A small actuator lifts a sweeping broom, yet must let it rest on the floor by its own weight. Lugs in pairs join the two.

- Each is welded upright on a flat carriage. Heights count from there.
- A 10 mm pin passes through both lugs and the actuator's eye between them. With the broom just on the floor and the actuator lifting, the pin's centre is 38 up.
- The actuator then runs 20 further down without pressing on the broom. Even there, a bump must be able to raise the carriage by 5.
- The actuator can pull 500 N, shared by two lugs.
- A motor's side stands 24 from the pin's centre line, in the lug's own plane.
- Water, grit and salt.
- 800 a year.

A slot does the whole job. The pin lifts the broom from the slot's top end and drops free below it, so the broom's weight alone presses the bristles down.

The slot is 10.2 wide and gives the pin 26 mm of travel: 20 for the actuator's overrun and 6 for bumps. It ends about 7 mm above the weld.

I cut the lug by laser from 4 mm stainless 304. It is 50 high, 32 wide at the foot and 24 near the top, which keeps it 8 mm from the motor. Nearly 7 mm of steel remains over the slot, and 8.4 on each side of it at the pin's height. At 250 N the two sides carry about 250 / (2 × 8.4 × 4) = 3.7 MPa, so thickness is there for welding and wear more than for strength.

The part in FreeCAD (millimetres):

```python
"""Broom lug, drawn lying flat: y is the height above the carriage, and z runs through the thickness."""

import FreeCAD as App
import Part
from FreeCAD import Vector

FLOOR_Z, FLOOR_T = 380, 5
UNDER_Z = FLOOR_Z - FLOOR_T
LUG_H = 18
CARRIAGE_Z = 135
CARRIAGE_T = 6
BROOM_STROKE = 50
BROOM_SINK = 20
BROOM_FLOAT = 26
BROOM_LIFT = BROOM_STROKE - BROOM_SINK
FLOAT_T = 4
EYE_SPAN = 98  # an actuator's length from pin to pin, less its stroke


def both(half):
    """An outline that is symmetric about x = 0, from its right half."""
    return [*half, *((-x, y) for x, y in half[::-1] if x)]


CARRIAGE_TOP = CARRIAGE_Z + CARRIAGE_T
BROOM_PIN_Z = UNDER_Z - LUG_H - EYE_SPAN - BROOM_STROKE - BROOM_LIFT
half = 16
pin = BROOM_PIN_Z - CARRIAGE_TOP
play = BROOM_FLOAT

points = [Vector(x, y, 0) for x, y in both([(half, 0), (half, 18), (12, pin + 12)])]
lug = Part.Face(Part.makePolygon([*points, points[0]])).extrude(Vector(0, 0, FLOAT_T))
top_corners = [
    e for e in lug.Edges
    if abs(abs(e.CenterOfMass.x) - 12) < 1e-4
    and abs(e.CenterOfMass.y - (pin + 12)) < 1e-4
    and abs(e.CenterOfMass.z - FLOAT_T / 2) < 1e-4
]
lug = lug.makeFillet(9, top_corners)

# slot for the pin, with its play below
r = 10.2 / 2
low, high = pin - play, pin
slot = Part.Wire([
    Part.LineSegment(Vector(r, low, -1), Vector(r, high, -1)).toShape(),
    Part.Arc(Vector(r, high, -1), Vector(0, high + r, -1), Vector(-r, high, -1)).toShape(),
    Part.LineSegment(Vector(-r, high, -1), Vector(-r, low, -1)).toShape(),
    Part.Arc(Vector(-r, low, -1), Vector(0, low - r, -1), Vector(r, low, -1)).toShape(),
])
lug = lug.cut(Part.Face(slot).extrude(Vector(0, 0, 10)))

result = lug
Part.show(result)
```
